This part holds a battery down on its tray in a mobile robot, and must come off with a hex key when the battery is changed. The battery is 330 long, 130 wide and 185 high and weighs 11 kg. Lips on the tray hold it across its width, so this part holds it lengthwise and upward. From the battery's centre, the 2 mm tray has M4 threads at x = ±181, y = ±15. A foam pad, 5 thick and 44 wide, lies on top of the battery and should be pressed to 3.5. The worst case is the robot upside down in transport, when the full 108 N hangs here. 40 a year.

A top hat of 2 mm sheet goes over the battery: 332 clear inside, so 1 mm stays at each end, and 188.5 high, which squeezes the foam by 1.5 and takes up the battery's tolerance.

The strap is 50 wide to cover the pad and give the two screws in each foot their 30 spacing. Upside down, the top carries 108 N over 332 mm. Taken as simply supported, the moment is 108 x 332 / 8 = 4480 N mm, and over a section modulus of 50 x 2² / 6 = 33 mm³ the stress is 134 MPa. Aluminium 5052-H32 yields near 190, and it bends at a 2 mm radius without cracking.

It is laser-cut flat with its holes and bent four times, the feet first. The feet are 22 long, which leaves room for the screw heads beside the bend. The holes are 5 for M4, to absorb the scatter of four bends.

The part in build123d (millimetres):

```python
"""Battery strap."""

from build123d import *

BATTERY = (330, 130, 185)
PAD_FITTED = 3.5
TRAY_T = 2
STRAP_W = 50
STRAP_SCREWS = (362, 30)
COVER_HOLE = 5  # M4, with room for the scatter of bending


def grid(dx, dy):
    """The corners of a centred rectangle."""
    return [(sx * dx / 2, sy * dy / 2) for sx in (-1, 1) for sy in (-1, 1)]


def rounded(corners):
    """A sketch from corners (x, y, radius)."""
    with BuildSketch() as shape:
        Polygon(*[c[:2] for c in corners], align=None)
        for x, y, r in corners:
            if r:
                fillet(shape.vertices().sort_by_distance((x, y, 0))[0], r)
    face = shape.face()
    return Sketch([face if face.normal_at().Z > 0 else -face])


def strip(line, t):
    """The section of bent sheet, from its centre line (x, y, inner radius)."""
    points = [Vector(*p[:2]) for p in line]
    ways = [(b - a).normalized() for a, b in zip(points, points[1:])]
    sides = {1: [], -1: []}
    for k, point in enumerate(points):
        a, b = ways[max(k - 1, 0)], ways[min(k, len(ways) - 1)]
        mitre = Vector(-a.Y - b.Y, a.X + b.X) / (1 + a.dot(b)) * t / 2
        for side, corners in sides.items():
            corner = point + mitre * side
            corners.append((corner.X, corner.Y, line[k][2] and line[k][2] + t * (side * a.cross(b).Z < 0)))
    return rounded(sides[1] + sides[-1][::-1])


def hat(span, height, foot, t):
    """Centre line of a top-hat section: clear span and height inside, feet on y = 0."""
    half = [(span / 2 + t + foot, t / 2, 0), (span / 2 + t / 2, t / 2, t), (span / 2 + t / 2, height + t / 2, t)]
    return [(-x, y, r) for x, y, r in half] + half[::-1]


STRAP_LINE = hat(BATTERY[0] + 2, BATTERY[2] + PAD_FITTED, 22, TRAY_T)

with BuildPart() as strap:
    extrude(Plane.XZ * strip(STRAP_LINE, TRAY_T), amount=STRAP_W / 2, both=True)
    with Locations(*grid(*STRAP_SCREWS)):
        Hole(COVER_HOLE / 2)

result = strap.part
```
